At each end of an air cylinder's stroke something must catch the piston softly: 0.52 J with 633 N of air thrust behind it, in grease, 1,000 pieces a year. It sits on the cap's flat flange, round a nose 25 mm in diameter and 5.4 mm long with a groove at its root 23.6 mm in diameter and 2.2 mm wide, inside a 40 mm barrel. The piston's flat face starts at 26 mm diameter, the nose may enter the piston by 2 mm, and air that arrives round the outside must get under the piston while it rests at its stop.

TPU of 90 Shore A takes the blow, and an injection mould gives the bead and notches in one shot.

The ring is 35 mm outside, which leaves 2.5 mm all round for the air, and 26 mm inside, clear of the nose. Its 5.4 mm length brings it level with the nose's end. A 2 mm thick bead, 23.6 mm in bore, snaps into the groove, so no glue is needed. Four notches, 3 mm wide and 2 mm deep, cross the striking face and let air under the resting piston.

At an estimated 2.5 kN/mm it gives about 0.95 mm, within the 2 mm allowed; stiffness and life need a test. The outside narrows and the bore widens toward the striking face, with 1 degree of draft, so the mould opens straight off the flat back without slides.

CAD program (CadQuery, mm):

```python
"""Bumper."""

import math
import cadquery as cq

STROKE = 50
BODY_L = 100
SEAT_DEPTH = 12.6
PISTON_L = 14
CAP_ZONE = (BODY_L - STROKE - PISTON_L) / 2
NOSE_GROOVE_D = 23.6
BUMPER_D, BUMPER_BORE, BUMPER_L = 35, 26, CAP_ZONE - SEAT_DEPTH  # the air flows round it
BEAD_L, BUMPER_DRAFT = 2, 1
NOTCHES, NOTCH_W, NOTCH_DEPTH = 4, 3, 2  # let the air under the piston at its stop


def half_section(points):
    """The half section through (diameter, z) points, to be revolved about z."""
    return cq.Workplane("XZ").polyline([(d / 2, z) for d, z in points]).close()


taper = 2 * math.tan(math.radians(BUMPER_DRAFT))
bumper = half_section([
    (NOSE_GROOVE_D, 0), (BUMPER_D, 0), (BUMPER_D - taper * BUMPER_L, BUMPER_L), (BUMPER_BORE, BUMPER_L),
    (BUMPER_BORE - taper * (BUMPER_L - BEAD_L), BEAD_L), (NOSE_GROOVE_D + taper * BEAD_L, BEAD_L),
]).revolve(360, (0, 0, 0), (0, 1, 0))
notches = (
    cq.Workplane("XY", origin=(0, 0, BUMPER_L))
    .polarArray(BUMPER_D / 2, 180 / NOTCHES, 360, NOTCHES)
    .rect(BUMPER_D / 2, NOTCH_W)
    .extrude(-NOTCH_DEPTH, taper=BUMPER_DRAFT)
)

result = bumper.cut(notches)
```
